Needed: the top fitting of a drop-out fuse tube. A screwed cap closes it, and a line worker pulls it with a hookstick. Datum: the tube's top end, on its axis; Z up, X forward.

- Tube: 25.4 mm outside, with two 4 mm side holes at Z −15, for 3 mm pins.
- Fuse link: drops in from above. Its 9 mm sheath passes through; its button, 12.7 or 19 mm across, rests at Z 23.5.
- Cap: M22 × 1.5 internal thread, 10.5 mm engaged. It can run 3 mm further down when the button is thin.
- Hookstick: an eye in front, at least 28 mm clear. Pull 200 N.
- Two fixed rods pass beside the part, 39 mm apart at the tube's axis.
- When the fuse blows, gas lifts the cap with 1 kN.
- It carries no current. Rain and hot gas; 100,000 a year.

Ring, ribs, socket and neck form one awkward shape that must not rust, so it is sand cast in bronze. Only the neck, the socket and the pin holes are machined.

The socket is 25.6 mm wide and 30 mm deep, which leaves 0.1 mm of glue all round. The gas load shears the bond with 1,000 / (π × 25.4 × 30) = 0.42 MPa. Two 3 mm cross holes take pins that back it up; they leave the tube's bore clear.

The body is 32 mm across, 34 mm over the pin bosses, and so passes between the rods.

The neck is bored 11.3 mm. The 9 mm sheath passes, and the small 12.7 mm button still has a 0.7 mm ledge. The M22 thread is 15 mm long, more than the 13.5 mm the cap can take.

The ring is 5.4 mm thick with a 32.6 mm opening. Its centre stands 45 mm out, so the whole eye is clear of the body, and ribs tie it in.

CAD program (OpenSCAD, mm):

```openscad
// Upper ferrule. Z = 0 is the socket's lower end; the tube's top end, the brief's datum, lies at Z = 30.

$fn = 96;

CAST_DRAFT = 1;
STOCK = 1.5;
TUBE_D = 25.4;
GLUE_GAP = 0.1;
SOCKET_D = TUBE_D + 2 * GLUE_GAP;
SOCKET_L = 30;
FERRULE_D = 32;
FERRULE_L = 35.5;
NECK_L = 18;
NECK_BORE = 11.3;  // seats the 12.7 and 19 mm buttons of IEEE C37.42 links
THREAD_D = 22;
THREAD_CHAMFER = 1;
RING_AT = [45, 0, -5.5];
RING_R = 19;
RING_WIRE = 5.4;
DOWEL_D = 3;
DOWEL_IN = 11;
DOWEL_Z = 15;
BOSS_Y = 17;
ARC_STEPS = 16;
EPS = 1;

function heading(a, b) = atan2(b[1] - a[1], b[0] - a[0]);
function normal(angle) = [-sin(angle), cos(angle)];

// Points through counterclockwise corners [x, y, radius], moved inwards by inset.
function outline(corners, inset = 0) =
    let (n = len(corners))
    [for (i = [0 : n - 1])
        let (
            c = corners[i],
            p = [c[0], c[1]],
            a = heading(corners[(i + n - 1) % n], c),
            b = heading(c, corners[(i + 1) % n]),
            turn = atan2(sin(b - a), cos(b - a)),
            mitre = (normal(a) + normal(b)) / (1 + cos(turn)),
            r = sign(turn) * c[2]
        )
        each c[2] == 0
            ? [p + inset * mitre]
            : [for (k = [0 : ARC_STEPS])
                p + r * mitre - (r - inset) * normal(a + turn * k / ARC_STEPS)]
    ];

// Levels [height, inset] of a drafted wall, with a rounded top edge.
function wall(half, edge) =
    edge == 0
        ? [[half, half * tan(CAST_DRAFT)]]
        : let (
            h = half - edge,
            inset = h * tan(CAST_DRAFT) + edge / cos(CAST_DRAFT)
        )
        [for (k = [0 : ARC_STEPS])
            let (t = CAST_DRAFT + (90 - CAST_DRAFT) * k / ARC_STEPS)
            [h + edge * sin(t), inset - edge * cos(t)]];

// A side view, drawn both ways from the parting plane y = 0, with an edge radius.
module drafted(side, half, edge = 0) {
    up = wall(half, edge);
    levels = concat(
        [for (i = [len(up) - 1 : -1 : 0]) [-up[i][0], up[i][1]]],
        [[0, 0]],
        up
    );
    n = len(outline(side));
    last = len(levels) - 1;
    points = [for (l = levels) for (p = outline(side, l[1])) [p[0], p[1], l[0]]];
    faces = concat(
        [[for (i = [0 : n - 1]) i]],
        [[for (i = [n - 1 : -1 : 0]) last * n + i]],
        [for (j = [0 : last - 1]) for (i = [0 : n - 1])
            let (k = (i + 1) % n)
            [j * n + i, (j + 1) * n + i, (j + 1) * n + k, j * n + k]]
    );
    rotate([90, 0, 0])
        polyhedron(points = points, faces = faces, convexity = 4);
}

module cast_upper_ferrule() {
    r = FERRULE_D / 2;
    neck = THREAD_D / 2 + STOCK;
    shoulder = FERRULE_L + STOCK;
    top = FERRULE_L + NECK_L + STOCK;

    rotate_extrude()
        polygon(outline([[0, -0.2, 0], [r, 0.3, 1], [r, shoulder, 1],
                         [neck, shoulder + 0.5, 2], [neck, top, 1], [0, top + 0.4, 0]]));
    translate(RING_AT)
        rotate([90, 0, 0])
            rotate_extrude()
                translate([RING_R, 0])
                    circle(d = RING_WIRE, $fn = 48);
    drafted([[14, 1.5, 0], [22, 1.5, 6], [26, -5, 0], [28, 3, 0],
             [33, 10, 0], [17, 33, 3], [14, 33, 0]], 1.7);
    drafted([[14, 29, 0], [30.5, 7, 0], [34, 10, 0], [17.5, 33.5, 3], [14, 33.5, 0]], 2.5, 0.7);
    drafted([[-5, 6, 4.5], [5, 6, 4.5], [5, 20, 4.5], [-5, 20, 4.5]], BOSS_Y, 0.8);
}

// Everything around and above the turned neck.
module neck_turning() {
    difference() {
        cylinder(r = FERRULE_D, h = NECK_L + STOCK + 2 * EPS);
        translate([0, 0, -EPS])
            hull() {
                cylinder(d = THREAD_D, h = NECK_L + EPS - THREAD_CHAMFER);
                cylinder(d = THREAD_D - 2 * THREAD_CHAMFER, h = NECK_L + EPS);
            }
    }
}

// Holes for the two cross pins, which stop short of the tube's bore.
module dowel_holes(x, z) {
    for (turn = [90, -90])
        translate([x, 0, z])
            rotate([turn, 0, 0])
                translate([0, 0, DOWEL_IN])
                    cylinder(d = DOWEL_D, h = BOSS_Y);
}

difference() {
    cast_upper_ferrule();
    translate([0, 0, FERRULE_L])
        neck_turning();
    translate([0, 0, -EPS])
        cylinder(d = NECK_BORE, h = FERRULE_L + NECK_L + 2 * EPS);
    translate([0, 0, -EPS])
        cylinder(d = SOCKET_D, h = SOCKET_L + EPS);
    dowel_holes(0, DOWEL_Z);
}
```
